Refrigerant boils in this part of a freezer's evaporator, running out and back through a stack of aluminium fins; 400 are needed a year. Measured from the face of the manifold that feeds it, the two 12.1 mm sockets are 8 mm deep and 36 mm apart, sheet brackets with 12.3 mm holes stand at 4 and 496 mm, the fins, with 11.9 mm collars, fill 15 to 485 mm, and the chamber's end wall is at 530 mm. The working pressure reaches 25 bar and the part must survive three times that, in a chamber at -30 °C that is defrosted daily with hot gas.

Two straight tubes would need a return piece and two more joints at the far end, where the wall is close. One bent tube avoids both, so this is a single copper tube, 11.8 mm across with a 1 mm wall.

The legs are 36 mm apart, which fixes the bend at 18 mm radius on the tube's centreline. The bend begins 502 mm from the manifold's face, just past the far bracket, and its outside reaches 525.9 mm. That leaves 4.1 mm to the end wall. The open ends run 8 mm into the manifold, to the bottom of its sockets.

Copper carries heat well into the fins, and the tube is expanded into their 11.9 mm collars for close contact. At its expanded size of 12 mm it would be 0.1 mm too big to slide into them, so it is bent from tube 11.8 mm across, which slides in with 0.1 mm of play. The stock size is 12 mm, and such tube is first drawn down through a die. The legs are expanded to 12 mm from the open ends once the fins are on and before the manifold is fitted. The expanding tool grips each leg at its open end, which keeps its length: left free, a leg that grows 2% in girth would shorten by about 1%, or 5 mm, and only 3 mm would enter its socket. Copper also takes a brazed joint. The expansion opens the bore to 10.04 mm and thins the wall to 0.98 mm, so at 75 bar the wall sees 7.5 x 10.04 / (2 x 0.98) = 38 MPa, against a tensile strength of about 200 MPa for soft copper.

The model, in CadQuery:

```python
"""Hairpin. The manifold's face is at x = 250, and the distances from it run toward -x."""

import cadquery as cq

COIL_HALF = 246
COIL_TUBE = 11.8  # as bent; the legs are expanded to 12 once the fins are on
COIL_GAP = 36
MANIFOLD_X = 263
SOCKET = 8
HAIRPIN_ENDS = (-COIL_HALF - 6, MANIFOLD_X - 13 + SOCKET)

r, end = COIL_GAP / 2, HAIRPIN_ENDS[1]
path = (
    cq.Workplane("XZ")
    .moveTo(end, r)
    .lineTo(HAIRPIN_ENDS[0], r)
    .threePointArc((HAIRPIN_ENDS[0] - r, 0), (HAIRPIN_ENDS[0], -r))
    .lineTo(end, -r)
)
hairpin = (
    cq.Workplane("YZ", origin=(end, 0, r))
    .circle(COIL_TUBE / 2)
    .circle(COIL_TUBE / 2 - 1)
    .sweep(path)
)

result = hairpin
```
